Design the link between a forearm bracket and a two-axis cross in a wrist exoskeleton. Put the origin at the cross's centre, with y along its driven axis.

- Bracket pivot: parallel to y at x −59. Lugs 9 apart, base 11.5 below the pivot. Two bushes, 5.5 outside, with 0.75 flanges.
- Cross: arms end at y 11.4 (driven) and −11.1. A 4 mm dowel continues the second into a bush of the same size. Toward −x, the cross and a second fork swing within 18 mm of the origin.
- Servo, on the +y side: 6 mm shaft on the y axis, 21.5 wide body toward −x. Four M2 screws at x −13 and −27.5, z ±8.25, each through a spacer, 4 across and 2.5 long, that stands in a notch 2 deep in the servo's face.

Drive torque is 1.1 N m about either cross axis. With the wrist fully flexed, the second axis leans 42° from the link's z, and its drive also pushes the cross about 16.5 N along y. The link must stop against the bracket's base when it stands 66.6° above it, under 1.4 N m about the pivot. We build 30 a year, and every gram is worn.

Fork, servo mount and stop are all on one light piece, so it is printed in PA12 powder. A 12 mm round bar runs from the pivot to a fork with 3.5 mm ears, 24 mm apart inside, its base 19 mm from the origin. The +y ear continues as a 23.5 mm wide plate for the servo, ribbed to the bar.

Printing alone wouldn't line up the two ears. The shaft's seat, 6.06 mm, and the bush seat opposite are reamed in one jig. The fork's edges are rounded by 1.5 mm for the swinging fork.

At the pivot, the bar becomes a flat-sided block 7.2 mm wide, which with both flanges leaves 0.3 mm between the lugs. In full flexion the second drive bends it sideways there with 1.1 × cos 42° + 16.5 × 0.059 = 1.8 N m. A round bar with two flats would see about 40 MPa, over 80% of the nylon's 48. So the block is 14 mm high, which brings this down to about 24 MPa, half the strength. Its end is round, to turn clear of the base.

A heel beside the pivot lands flat on the base. Its sole is 3.5 × 6.6 mm: 1.4/0.0058 = 240 N, or 10 MPa.

The part in FreeCAD (millimetres):

```python
"""Rear link."""

import math
import FreeCAD as App
import Part
from FreeCAD import Vector

REAR_LINK = 59
LINK_SLOPE = 41
CUFF_SLOPE = 4
HEEL_SWING = -29.6
SERVO_HOLES = [(x, y) for x in (-13, -27.5) for y in (-8.25, 8.25)]
NOTCH_FRONT = 2
SHAFT_D = 6
BUSH_OD = 5.5
FLANGE_T = 0.75
SPACER_D, SPACER_L = 4, 2.5
INSERT_WALL = 1  # a heat-set insert's hole is its thread plus this
PIVOT_H = 11.5
LUG_GAP = 9
EDGE = 0.3  # lead-ins and broken edges
BAR_D = 12
FLAT_L = 10.5
EYE_W = LUG_GAP - 2 * FLANGE_T - 0.3
EYE_H = 14  # higher than the bar, for the second drive's sideways bending
FORK_W, EAR_T, FORK_IN, FORK_EDGE = 13, 3.5, 12, 1.5
REAR_FORK = dict(drive=12, base=19, corners=(9, 9))  # inside of the driven ear, inside of the base, inside radii
PLATE_W, PLATE_END, PLATE_NECK, PLATE_SHOULDER = 23.5, 33, 3, 10.5
SHAFT_SEAT, SPACER_SEAT = SHAFT_D + 0.06, SPACER_L - NOTCH_FRONT
HEEL_SOLE = (-7.5, -4)  # of the rear link's heel, from the pivot along the bracket's base

Y = Vector(0, 1, 0)


def frame(point, slope):
    """A place at the point, whose x rises by the slope."""
    return App.Placement(point, App.Rotation(Y, -slope))


def prism(points, direction):
    """A solid from a closed outline, extruded by the direction."""
    return Part.Face(Part.makePolygon(points + points[:1])).extrude(direction)


def bore_along_y(d, start, end):
    """A through hole along y, with a lead-in at both mouths."""
    r = d / 2
    half = [(0, start), (r + EDGE, start), (r, start + EDGE), (r, end - EDGE), (r + EDGE, end), (0, end)]
    points = [Vector(x, y, 0) for x, y in half]
    return Part.Face(Part.makePolygon(points + points[:1])).revolve(Vector(0, 0, 0), Y, 360)


def round_ended(r, length, width):
    """A flat-sided block from the y axis to x = length, with a round end about that axis."""
    y = -width / 2
    arc = Part.Arc(Vector(0, y, -r), Vector(-math.copysign(r, length), y, 0), Vector(0, y, r)).toShape()
    sides = Part.makePolygon([Vector(0, y, r), Vector(length, y, r), Vector(length, y, -r), Vector(0, y, -r)])
    return Part.Face(Part.Wire([arc] + sides.Edges)).extrude(Vector(0, width, 0))


def fork_block(drive, base, corners, grow):
    """The inside of a fork, grown on all sides but the open one."""
    low, high, back = -FORK_IN - grow, drive + grow, -base - grow
    block = Part.makeBox(FORK_W - back, high - low, FORK_W, Vector(back, low, -FORK_W / 2))
    for y, r in ((low, corners[0] + grow), (high, min(corners[1] + grow, high - 0.5))):
        corner = [e for e in block.Edges if (e.CenterOfMass - Vector(back, y, 0)).Length < 0.01]
        block = block.makeFillet(r, corner)
    return block


def fork_with_plate(drive, base, corners):
    """A fork whose driven ear runs on into the servo's plate."""
    fork = fork_block(drive, base, corners, EAR_T).cut(fork_block(drive, base, corners, 0))
    edges = [e for e in fork.Edges
             if abs(e.CenterOfMass.z) > FORK_W / 2 - 0.01 and e.CenterOfMass.x < FORK_W - 0.01]
    fork = fork.makeFillet(FORK_EDGE, edges)  # lets the two forks pass each other at full extension
    fork = fork.common(round_ended(FORK_W / 2, -2 * base, 4 * drive))

    half = [(-PLATE_NECK, FORK_W / 2), (-PLATE_SHOULDER, PLATE_W / 2), (-PLATE_END, PLATE_W / 2)]
    outline = half + [(x, -z) for x, z in reversed(half)]
    plate = prism([Vector(x, drive, z) for x, z in outline], Vector(0, EAR_T, 0))
    plate = plate.makeFillet(3.5, [e for e in plate.Edges
                                   if abs(e.CenterOfMass.y - drive - EAR_T / 2) < 0.01
                                   and e.CenterOfMass.x < -PLATE_NECK - 1])

    # rib between the bar and the plate
    back = -base - 1
    outline = [(back, BAR_D / 3), (back, drive + 1), (-PLATE_END + 3, drive + 1), (back - 5, BAR_D / 3)]
    rib = prism([Vector(x, y, -EAR_T) for x, y in outline], Vector(0, 0, 2 * EAR_T))
    fork = fork.fuse(plate).fuse(rib).removeSplitter()

    fork = fork.cut(bore_along_y(BUSH_OD, -FORK_IN - EAR_T, -FORK_IN))
    fork = fork.cut(bore_along_y(SHAFT_SEAT, drive, drive + EAR_T))  # centres the servo's shaft on the bush opposite
    for x, z in SERVO_HOLES:
        fork = fork.cut(Part.makeCylinder((2 + INSERT_WALL) / 2, EAR_T, Vector(x, drive, z), Y))
        seat = Vector(x, drive + EAR_T - SPACER_SEAT, z)
        fork = fork.cut(Part.makeCylinder(SPACER_D / 2 + 0.05, SPACER_SEAT, seat, Y))
    return fork


pivot = Vector(-REAR_LINK, 0, 0)

start, end = -REAR_LINK + FLAT_L, -REAR_FORK["base"] - EAR_T / 3
bar = Part.makeCylinder(BAR_D / 2, end - start, Vector(start, 0, 0), Vector(1, 0, 0))

# flat-sided block round the pivot; its round end turns clear of the bracket's base
eye = round_ended(EYE_H / 2, FLAT_L + 1, EYE_W).translated(pivot)

# stands on the bracket's base, between the lugs, at full extension
back, toe = HEEL_SOLE
outline = [(back, -PIVOT_H), (toe, -PIVOT_H), (BAR_D / 4, -BAR_D / 4), (0, BAR_D / 4),
           (-BAR_D / 3, BAR_D / 6), (back, 2 - PIVOT_H)]
heel_w = EYE_W - 2 * EDGE
heel = prism([Vector(x, -heel_w / 2, z) for x, z in outline], Vector(0, heel_w, 0))
heel.Placement = frame(pivot, CUFF_SLOPE + HEEL_SWING - LINK_SLOPE)

link = bar.fuse(eye).fuse(heel).removeSplitter()
link = link.cut(bore_along_y(BUSH_OD, -EYE_W / 2, EYE_W / 2).translated(pivot))
link = link.fuse(fork_with_plate(**REAR_FORK)).removeSplitter()

result = link
Part.show(result)
```
